Across the mouth of a chocolate tank lies a plate that carries the stirrer's drive. Lids close the openings on both sides of it.

Datum: tank axis, level with the tops of the support posts. Angles are from the plate's long axis.

- Four posts with M8 threads at radius 592 mm, at 24°, 156°, 204° and 336°.
- Two upright beams, 6 × 58 mm, are welded along the plate's edges with their inner faces 261 mm from the long axis. They stiffen it.
- The tank's rim, inside radius 607 mm, rises 4 mm above the datum.
- A thermometer socket, 20 mm diameter, stands at radius 592 mm, 198°, and rises 7 mm above the datum.
- A 45 mm shaft passes through the centre; its pedestal is welded on top.
- Load: about 1,000 N down at the centre, 1,000 N m of torque at a stall.
- Must shed water and cover the chocolate.
- 120 a year.

The plate covers and ties; the beams do the bending. On its own, 6 mm plate would sag about 14 mm under 1,000 N between the posts. With the beams, 6 mm is enough for a flat base to weld the pedestal on, and it passes the torque to four bolts at about 420 N each (1,000 / 0.592 / 4).

It is laser cut from 304 sheet as a disc of 604 mm radius trimmed to 522 mm wide. The ends stop 3 mm short of the rim, and the straight edges meet the beams.

The post holes are 10 mm for M8, so the drive can be shifted by 1 mm to line up with the stirrer before tightening. The central hole is 48 mm, 1.5 mm clear of the shaft all round. A 24 mm slot, open at the edge, clears the thermometer socket.

The part in CadQuery (millimetres):

```python
"""Bridge. z = 0 is the plate's top face, 6 mm above the datum; the underside rests on the posts."""

import cadquery as cq
from math import cos, radians, sin, sqrt

SHELL_R = 610
WALL = 3
RING_W = 30
JACKET_R = SHELL_R - WALL
RING_R = JACKET_R - RING_W / 2
GAUGE_BEARING = 198
GAUGE_SOCKET_D = 20
BRIDGE_T = 6
BRIDGE_W = 522
BRIDGE_R = 604
BRIDGE_BEARINGS = (24, 156, 204, 336)
PEDESTAL_BORE = 48


def polar(bearing, r=RING_R):
    return r * cos(radians(bearing)), r * sin(radians(bearing))


half_w = BRIDGE_W / 2
half_l = sqrt(BRIDGE_R**2 - half_w**2)  # half length of the straight sides

bridge = (
    cq.Workplane("XY")
    .moveTo(-half_l, -half_w)
    .lineTo(half_l, -half_w)
    .threePointArc((BRIDGE_R, 0), (half_l, half_w))
    .lineTo(-half_l, half_w)
    .threePointArc((-BRIDGE_R, 0), (-half_l, -half_w))
    .close()
    .extrude(-BRIDGE_T)
    .pushPoints([(0, 0)])
    .hole(PEDESTAL_BORE)
    .pushPoints([polar(b) for b in BRIDGE_BEARINGS])
    .hole(10)
)

# gauge socket slot, open to the rim
gauge_slot = (
    cq.Workplane("XY")
    .transformed(rotate=(0, 0, GAUGE_BEARING))
    .moveTo(RING_R + 20, 0)
    .slot2D(40 + GAUGE_SOCKET_D + 4, GAUGE_SOCKET_D + 4)
    .extrude(BRIDGE_T, both=True)
)

result = bridge.cut(gauge_slot)
```
